Design the screwed head that closes a prosthetic knee's oil damper and lets its rod through.

Heights are from the top face of the damper body. The port is M27 x 1, 11.5 mm deep, and its mouth is widened to 28 mm for the first 2.6 mm. The rod is 10 mm. With the knee straight the piston comes up to -12.8; with the knee folded the thick end of the rod comes down to +4.

It must hold three items on the rod: a bronze guide bush 15 mm outside and 7 long, which should run in oil; a U-ring 10 x 14 x 3; and a press-in wiper 10 x 14 x 2, whose lip stands 0.8 mm proud. Pressure below reaches 210 bar. The clinic must be able to unscrew it for new seals. 300 a year.

Only 16.8 mm lies between the piston and the rod's thick end, so the three items are stacked tightly. The gland is turned and bored from 7075, from -11.5 to +2.5 mm.

The guide sits lowest, in the oil. The U-ring's seat above it is 14 mm wide and opens into the 15 mm guide bore, so the ring goes in from below and the guide keeps it there. It has 0.3 mm of end play. A 1.7 mm web separates it from the wiper, which is pressed in from the top.

Outside, a neck of 25.6 mm under the flange takes a 1.5 mm O-ring in the body's widened mouth, squeezed by a fifth. Pressure therefore acts out to 28 mm: 537 mm² × 21 MPa = 11.3 kN, or about 40 MPa of shear in the thread.

The flange is bevelled and low. Two 2.5 mm holes take a pin spanner, since a hexagon would stand in the rod end's way.

The model, in FreeCAD:

```python
"""Knee gland. Heights run up from the damper's lower pin; the top face of the damper body is at BODY_TOP."""

import math
import FreeCAD as App
import Part
from FreeCAD import Vector

Z = Vector(0, 0, 1)
SIDES = (-1, 1)  # the two directions along y
DRILL_POINT = 140
LEAD_IN = 0.3

SEAL_END_PLAY = 0.3
BODY_TOP = 129
KNEE_ROD_D = 10
KNEE_GLAND_Z = (117.5, 131.5)
KNEE_GLAND = [(23, KNEE_GLAND_Z[0], 0.3), (23, 119), (27, 119, 0.7), (27, 126.6), (25.6, 126.6), (25.6, BODY_TOP), (31, BODY_TOP), (31, 130.3), (23, KNEE_GLAND_Z[1])]
GUIDE_D, GUIDE_TOP = 15, 124.5
KNEE_ROD_SEAL_D, KNEE_ROD_SEAL_HEIGHT = 14, 3
KNEE_WIPER_D, KNEE_WIPER_HEIGHT = 14, 2
KNEE_SEAL_TOP = GUIDE_TOP + KNEE_ROD_SEAL_HEIGHT + SEAL_END_PLAY
KNEE_GLAND_INSIDE = [(GUIDE_D, KNEE_GLAND_Z[0], 0.3), (GUIDE_D, GUIDE_TOP), (KNEE_ROD_SEAL_D, GUIDE_TOP, 0.2), (KNEE_ROD_SEAL_D, KNEE_SEAL_TOP), (KNEE_ROD_D + 0.2, KNEE_SEAL_TOP), (KNEE_ROD_D + 0.2, KNEE_GLAND_Z[1] + 1)]


def spin(points):
    """Revolves a closed run of (radius, z)."""
    corners = [Vector(r, 0, z) for r, z in points]
    profile = Part.Face(Part.makePolygon(corners + corners[:1]))
    return profile.revolve(Vector(0, 0, 0), Z, 360)


def chamfered(steps, inside=False):
    """A turned outline as (radius, z), with its chamfers drawn out."""
    beyond = 1000 if inside else 0
    corners = [Vector(beyond, 0, steps[0][1])]
    corners += [Vector(s[0] / 2, 0, s[1]) for s in steps]
    corners += [Vector(beyond, 0, steps[-1][1])]
    points = []
    for before, corner, after, step in zip(corners, corners[1:], corners[2:], steps):
        if len(step) > 2:
            for other in (before, after):
                p = corner + (other - corner).normalize() * step[2]
                points.append((p.x, p.z))
        else:
            points.append((corner.x, corner.z))
    return points


def turn(steps, inside=False):
    return spin([(0, steps[0][1]), *chamfered(steps, inside), (0, steps[-1][1])])


def bored(d, at, depth, lead=LEAD_IN):
    """A seat with a square shoulder at its foot."""
    above = 0.5
    seat = spin([(0, above), (d / 2 + lead + above, above), (d / 2, -lead), (d / 2, -depth), (0, -depth)])
    return seat.translated(at)


def drilled(d, at, depth):
    """A blind hole with the drill's point."""
    point = d / 2 / math.tan(math.radians(DRILL_POINT / 2))
    hole = spin([(0, 0), (d / 2, 0), (d / 2, -depth), (0, -depth - point)])
    return hole.translated(at)


gland = turn(KNEE_GLAND)
gland = gland.cut(turn(KNEE_GLAND_INSIDE, inside=True))
gland = gland.cut(bored(KNEE_WIPER_D, Vector(0, 0, KNEE_GLAND_Z[1]), KNEE_WIPER_HEIGHT))
for s in SIDES:
    gland = gland.cut(drilled(2.5, Vector(0, s * 9.8, KNEE_GLAND_Z[1]), 2.5))

result = gland.removeSplitter()
Part.show(result)
```
